Screw cap for the bottom of a drone's pesticide tank. The liquid leaves through it and a level switch sits in it, so the whole sump comes out for cleaning in one go, by hand.

- Neck: male M60x3, 16 mm long, with a 56 mm plain tip 2.6 mm long, a sealing land from 52 to 56 mm, and a 47 mm throat.
- Seal: flat ring 50 x 57 x 2 mm, squeezed to 1.6 mm.
- Outlet: an elbow from outside with 6.5 mm of G1/4 thread, and a strainer from inside with 6 mm of the same, 20 mm across.
- Switch: M8 from outside, 13 mm of thread, flange 11 mm across flats; its 4 mm nut, 13 mm across flats, goes inside.
- Strainer and nut must clear the throat and each other.
- 400 a year; the mould should open straight, without moving cores.

PP stands up to pesticides and moulds well. To keep the mould to a plain open-and-shut tool, the cap is moulded with a smooth main bore and slight draft, and the M60x3, G1/4 and M8 threads are cut afterwards.

The shell is 18 mm deep with a 2.5 mm face and twelve grip ribs out to 67 mm. The big thread is 11 mm deep; beyond it a 56.6 mm bore takes the neck's tip and centres the seal.

A 2.5 mm face is too thin to hold threads, so each fitting has a boss. The outlet's stands 8.5 mm outside and 2 mm inside, which makes 13 mm of thread: enough for the elbow's 6.5 and the strainer's 6 without their ends meeting. The switch's boss makes 8 mm, so its nut still gets full thread.

With the outlet at (-9, -9) from the centre, the strainer reaches 22.7 mm, inside the throat's 23.5. The switch at (4, 11) leaves over 6 mm between nut and strainer.

CAD program (CadQuery, mm):

```python
"""Sump cap."""

import cadquery as cq

NECK_D = 60
CAP_D = 67
CAP_H = 18
CAP_T = 2.5
CAP_RIBS = 12
CAP_THREAD = 11
CAP_BORE = 56.6
OUTLET_AT, OUTLET_D, OUTLET_BOSS = (-9, -9), 13.16, 18.5      # G1/4
OUTLET_OUT, OUTLET_IN = 8.5, 2                  # the boss takes the elbow's stud from below and the strainer's from above
SWITCH_AT, SWITCH_D, SWITCH_OUT, SWITCH_IN = (4, 11), 8, 3.5, 2
SUMP_BOSSES = (
    (OUTLET_AT, OUTLET_D, OUTLET_BOSS, OUTLET_OUT, OUTLET_IN),
    (SWITCH_AT, SWITCH_D, SWITCH_D + 5, SWITCH_OUT, SWITCH_IN),
)


def cone(bottom_r, top_r, height, at=(0, 0, 0)):
    return cq.Workplane(obj=cq.Solid.makeCone(bottom_r, top_r, height, cq.Vector(*at)))


def screw_cap():
    """Origin: middle of its closed outer face."""
    body = cone(CAP_D / 2 - 1.1, CAP_D / 2 - 0.8, CAP_H).faces("<Z").edges().fillet(1.5)
    rib = cone(1.3, 1.6, CAP_H - 2).val()
    ribs = (
        cq.Workplane("XY", origin=(0, 0, 2))
        .polarArray(CAP_D / 2 - 1.6, 0, 360, CAP_RIBS)
        .eachpoint(lambda loc: rib.moved(loc), True)
    )
    bore = (
        cone(CAP_BORE / 2, CAP_BORE / 2 + 0.15, CAP_H - CAP_T, (0, 0, CAP_T))
        .faces("<Z").edges().fillet(0.6)
    )
    thread = cq.Workplane("XY", origin=(0, 0, CAP_H)).circle(NECK_D / 2).extrude(-CAP_THREAD)
    return body.union(ribs).cut(bore).cut(thread)


cap = screw_cap()
for at, d, boss, outside, inside in SUMP_BOSSES:
    cap = (
        cap
        .union(cone(boss / 2 + 0.1, boss / 2, inside, (*at, CAP_T)))
        .union(cone(boss / 2, boss / 2 + 0.2, outside, (*at, -outside)))
        .cut(cq.Workplane("XY", origin=(*at, -outside)).circle(d / 2).extrude(CAP_H))
    )

result = cap
```
